- Finger piece for the switch in a polisher's rear handle.
- Datum: the switch's flat underside, midway between two pegs. Lengths run along the handle.
- The switch's slider moves 6 mm. At rest its end is 6 mm below the datum, and two pegs, 6 mm across and 5 mm long, point down from it at ±7 mm.
- Pulled fully, the part should stop against the switch, which is 38 × 18 mm.
- Handle opening: 14.8 mm wide, from −24.4 to 33.4 mm. Just inside it, from −11.9 to −2.6 mm, the room widens to 17.8 mm, down to 8 mm below the datum.
- It must not drop out if it comes off the pegs.
- Load: a tight grip can put the handle's whole 150 N on it.
- Mains parts lie above; hands may be wet or dusty.
- 60,000 a year.

A finger should find it without looking and pull it anywhere along its length, so it fills the opening: 57 mm long, 14 mm wide and 17.5 mm deep, with edges rounded by up to 7 mm. That leaves 0.4 mm of play all round.

It is injection moulded in red PA6-GF30, flame-retardant because it closes the handle under the switch. The shape is a shell with 1.8 mm walls, open at the top and drawn along the trigger's travel.

Two blocks inside have sockets for the pegs. They start at 5.99 mm and taper, so they press on without screws. At full pull the blocks and the shell's rim meet the switch over more than 150 mm², so 150 N gives less than 1 MPa.

Two small ledges widen it to 17 mm where the handle has room for them. The opening is only 14.8 mm wide, so they keep the trigger in.

The part in FreeCAD (millimetres):

```python
"""Trigger."""

import math
import FreeCAD as App
import Part
from FreeCAD import Vector

SIDES = (-1, 1)
TRIGGER_STROKE = 6
PEG_X = 7
TRIGGER_FRONT, TRIGGER_REAR, TRIGGER_W, TRIGGER_BOTTOM = -24, 33, 14, -23.5
LEDGE_X, LEDGE_W, LEDGE_T = (-11.5, -3), 17, 1.6  # the trigger's ledges

top, depth = -TRIGGER_STROKE, -TRIGGER_STROKE - TRIGGER_BOTTOM


def rect(x, z, length, width):
    x0, x1, y = x - length / 2, x + length / 2, width / 2
    return Part.makePolygon([
        Vector(x0, -y, z),
        Vector(x1, -y, z),
        Vector(x1, y, z),
        Vector(x0, y, z),
        Vector(x0, -y, z),
    ])


def blade(inset):
    rear, shift = TRIGGER_REAR - 3, 0.2
    upper = rect(
        (TRIGGER_FRONT + TRIGGER_REAR) / 2,
        top,
        TRIGGER_REAR - TRIGGER_FRONT - 2 * inset,
        TRIGGER_W - 2 * inset,
    )
    lower = rect(
        (TRIGGER_FRONT + rear) / 2 + shift,
        top + inset - depth,
        rear - TRIGGER_FRONT - 2 * inset - 2 * shift,
        TRIGGER_W - 0.6 - 2 * inset,
    )
    body = Part.makeLoft([upper, lower], True, True)
    below = [e for e in body.Edges if e.CenterOfMass.z < top - 0.1]
    body = body.makeFillet(7 - inset, [e for e in below if abs(e.CenterOfMass.y) < 1])
    below = [e for e in body.Edges if e.CenterOfMass.z < top - 0.1]
    return body.makeFillet(3.5 - inset, [e for e in below if abs(e.CenterOfMass.y) > 1])


ledges = Part.makeBox(
    LEDGE_X[1] - LEDGE_X[0],
    LEDGE_W,
    LEDGE_T,
    Vector(LEDGE_X[0], -LEDGE_W / 2, top - LEDGE_T),
)
trigger = blade(0).fuse(ledges).cut(blade(1.8))  # they keep it in the handle

spread = 2 * depth * math.tan(math.radians(0.6))
socket_depth = depth - 1.8
for s in SIDES:  # sockets for the plunger's pegs
    block = Part.makeLoft(
        [
            rect(s * PEG_X, top, 8.6, TRIGGER_W),
            rect(s * PEG_X, top - depth, 8.6 + spread, TRIGGER_W + spread),
        ],
        True,
        True,
    ).common(blade(0.9))
    socket = Part.makeCone(
        5.99 / 2,
        5.99 / 2 - socket_depth * math.tan(math.radians(0.55)),
        socket_depth,
        Vector(s * PEG_X, 0, top),
        Vector(0, 0, -1),
    )
    trigger = trigger.fuse(block).cut(socket)

result = trigger.removeSplitter()
Part.show(result)
```
